- Core of a 241 g quadcopter: it joins four folding arms and carries the electronics.
- Datum: the craft's centre line; z = 0 at the arms' hinge pins. "Diagonals" are the arms' directions, "axes" lie between.
- Arms: 2 mm pins, 14 mm long, 33 mm out. Each arm has two ears, 8.4 mm wide overall, with tops at z = 4.3. It folds down 90 degrees and must stop level.
- Thrust: up to 2.3 N, 85 mm beyond each pin.
- A flat spring at z = 3.6, screwed 18 mm out on the diagonals, presses each arm with 35 N, about 1.4 mm inboard of its pin.
- Boards, with hole radius: z = -14.5, 18 mm, diagonals; z = -2, 14.1 mm, axes; z = 9, 22 mm, axes.
- The lower housing meets it at z = -5.3, with four screws at 24.2 mm radius, 22 degrees anticlockwise from the axes, seen from above.
- Each arm's light wires drop to the lowest board 18.8 mm out, at the same angles as these screws.
- Room: 29 mm on the axes, where the shells have screw bosses, 40 mm on the diagonals.
- 2,000 a year; every gram counts.

Four hinges and three boards at different heights would take many metal parts. One moulding in glass-filled nylon does it, stiff and light, around a 1.7 mm plate with a 21 mm opening and four 5 mm holes for wires.

Each arm sits in a fork with cheeks 2.35 mm thick, 0.15 mm clear of its ears. A bridge across the fork, at z = 4.3, stops the arm level. Thrust gives 2.3 x 85 = 196 N mm and the spring adds 35 x 1.4 = 49 N mm, so the bridge's outer edge, 5.1 mm from the pin, takes 48 N. The ears press close to the cheeks, and the 1.8 x 3.2 mm bridge sees about 11 MPa.

Posts rise and drop from the plate to each board's level, with pilots for 1.7 mm tapping screws. Those under the spring are pulled up with at least 35 N for good, and nylon creeps, so two 1.4 mm ribs tie each one to its fork, and a heel behind it seats the spring.

The forks lie along the tool's axes. Their pin holes are drilled and reamed in line.

The model, in CadQuery:

```python
"""Centre frame. Heights are from the aircraft's feet, so the hinge pins, the brief's z = 0, lie at z = 32."""

import math
import cadquery as cq

DRAFT = 0.6
MINI_BOSS_D = 3.6
MINI_PILOT = 1.35
MINI_CLEAR = 2
BELLY_SCREW_R, BELLY_SCREW_ANGLE, WIRE_HOLE_R, WIRE_HOLE_ANGLE = 24.2, 22, 18.8, 22
FRAME_Z, FRAME_T, STACK_R, ESC_R, FLIGHT_R = 26.7, 1.7, 18, 14.1, 22  # 25.5 and 20 mm board stacks
POWER_Z = 16.5
ESC_Z = 30
FLIGHT_Z = 41
AIR_BOARD_T = 1
ARM_ANGLES = (225, 315, 45, 135)  # front left, front right, rear right, rear left
HINGE_R = 33
ARM_Z = 32
ARM_TOP = 36.3
ARM_ROOT = 38.6
CHEEK_YS = (4.35, 6.7)
DETENT_SET = 0.7
STAY_T, STAY_TOP, STAY_END, HEEL_R, HEEL_T = 1.4, 33, 27, 14.3, 1.6  # ribs that brace the detent's posts and the forks


def polar(r, angle):
    return r * math.cos(math.radians(angle)), r * math.sin(math.radians(angle))


def ring_of(r, start=0, count=4):
    return [polar(r, start + 360 * k / count) for k in range(count)]


def discs(d, centres, start, end, draft=0):
    """Round posts between two heights; they narrow by the draft toward the end."""
    return (
        cq.Workplane("XY", origin=(0, 0, start))
        .pushPoints(centres)
        .circle(d / 2)
        .extrude(end - start, taper=draft)
    )


def fork():
    """One arm's seat on the frame: two cheeks, and the bridge that thrust presses the arm against."""
    inner, outer = CHEEK_YS
    nose, top = ARM_ROOT - 0.3, ARM_TOP + 3.2
    middle = (inner + outer) / 2
    cheeks = (
        cq.Workplane("XY", origin=(0, 0, FRAME_Z))
        .pushPoints([((20 + nose + 1) / 2, s * middle) for s in (-1, 1)])
        .rect(nose + 1 - 20, outer - inner)
        .extrude(top - FRAME_Z, taper=DRAFT)
    )
    profile = (
        cq.Workplane("XZ")
        .polyline([(21.5, FRAME_Z), (nose, FRAME_Z), (nose - 0.1, top), (HINGE_R - 1, top), (21.5, FRAME_Z + FRAME_T)])
        .close()
        .extrude(outer + 1, both=True)
        .edges(cq.selectors.NearestToPointSelector((nose, 0, FRAME_Z)))
        .fillet(5.25)
        .edges(cq.selectors.NearestToPointSelector((HINGE_R - 1, 0, top)))
        .fillet(2)
    )
    bridge = cq.Workplane("XY", origin=(HINGE_R + 3.3, 0, ARM_TOP)).box(
        nose - 0.2 - (HINGE_R + 3.3), 2 * (inner + 1), top - ARM_TOP, centered=(False, True, False)
    )
    return cheeks.intersect(profile).union(bridge)


def stays():
    """Two ribs tie a detent post to its fork's cheeks; the heel behind the post seats the spring."""
    top, reach, side = FRAME_Z + FRAME_T, STAY_END - STACK_R, sum(CHEEK_YS) / 2
    base = cq.Workplane("XY", origin=(0, 0, top))
    ribs = (
        base.moveTo((STACK_R + HEEL_R) / 2, 0)
        .slot2D(STACK_R - HEEL_R, HEEL_T)
        .extrude(ARM_TOP - DETENT_SET - top, taper=DRAFT)
    )
    for s in (-1, 1):
        ribs = ribs.union(
            cq.Workplane("XY", origin=(0, 0, top))
            .moveTo(STACK_R + reach / 2, s * side / 2)
            .slot2D(math.hypot(reach, side) + STAY_T, STAY_T, s * math.degrees(math.atan2(side, reach)))
            .extrude(STAY_TOP - top, taper=DRAFT)
        )
    return ribs


drilled = True

top, edge = FRAME_Z + FRAME_T, HINGE_R - 5
corners = [polar(math.hypot(edge, 7.5), a + s * math.degrees(math.atan2(7.5, edge))) for a in ARM_ANGLES for s in (-1, 1)]
stack, esc, flight = ring_of(STACK_R, 45), ring_of(ESC_R), ring_of(FLIGHT_R)

part = cq.Workplane("XY", origin=(0, 0, FRAME_Z)).polyline(corners).close().extrude(FRAME_T)
seat, ribs = fork(), stays()
for a in ARM_ANGLES:
    part = part.union(seat.rotate((0, 0, 0), (0, 0, 1), a))
    part = part.union(ribs.rotate((0, 0, 0), (0, 0, 1), a))
part = (
    part.union(discs(MINI_BOSS_D + 0.4, stack, top, ARM_TOP - DETENT_SET, 1))
    .union(discs(MINI_BOSS_D + 0.3, stack, FRAME_Z, POWER_Z + AIR_BOARD_T, 1))
    .union(discs(MINI_BOSS_D, esc, top, ESC_Z))
    .union(discs(MINI_BOSS_D, esc, FRAME_Z, FRAME_Z - 1.2))
    .union(discs(MINI_BOSS_D + 0.3, flight, top, FLIGHT_Z, DRAFT))
)


def at_foot(e):
    """Whether an edge lies where a post or rib meets the plate."""
    p = e.Center()
    return min(abs(p.z - FRAME_Z), abs(p.z - top)) < 0.01 and math.hypot(p.x, p.y) < FLIGHT_R + 2.5


part = part.edges().filter(at_foot).fillet(0.5)
part = (
    part.cut(discs(21, [(0, 0)], FRAME_Z, top))
    .cut(discs(5, ring_of(WIRE_HOLE_R, WIRE_HOLE_ANGLE), FRAME_Z, top))
    .cut(discs(MINI_CLEAR, ring_of(BELLY_SCREW_R, BELLY_SCREW_ANGLE), FRAME_Z, top))
    .cut(discs(MINI_PILOT, stack, ARM_TOP, ARM_TOP - 6))
    .cut(discs(MINI_PILOT, stack, POWER_Z, POWER_Z + 6.5))
    .cut(discs(MINI_PILOT, esc, ESC_Z, FRAME_Z - 1.2))
    .cut(discs(MINI_PILOT, flight, FLIGHT_Z, FLIGHT_Z - 5.5))
)
if drilled:
    pin = cq.Workplane("XZ").moveTo(HINGE_R, ARM_Z).circle(1).extrude(CHEEK_YS[1], both=True)
    for a in ARM_ANGLES:
        part = part.cut(pin.rotate((0, 0, 0), (0, 0, 1), a))

result = part
```
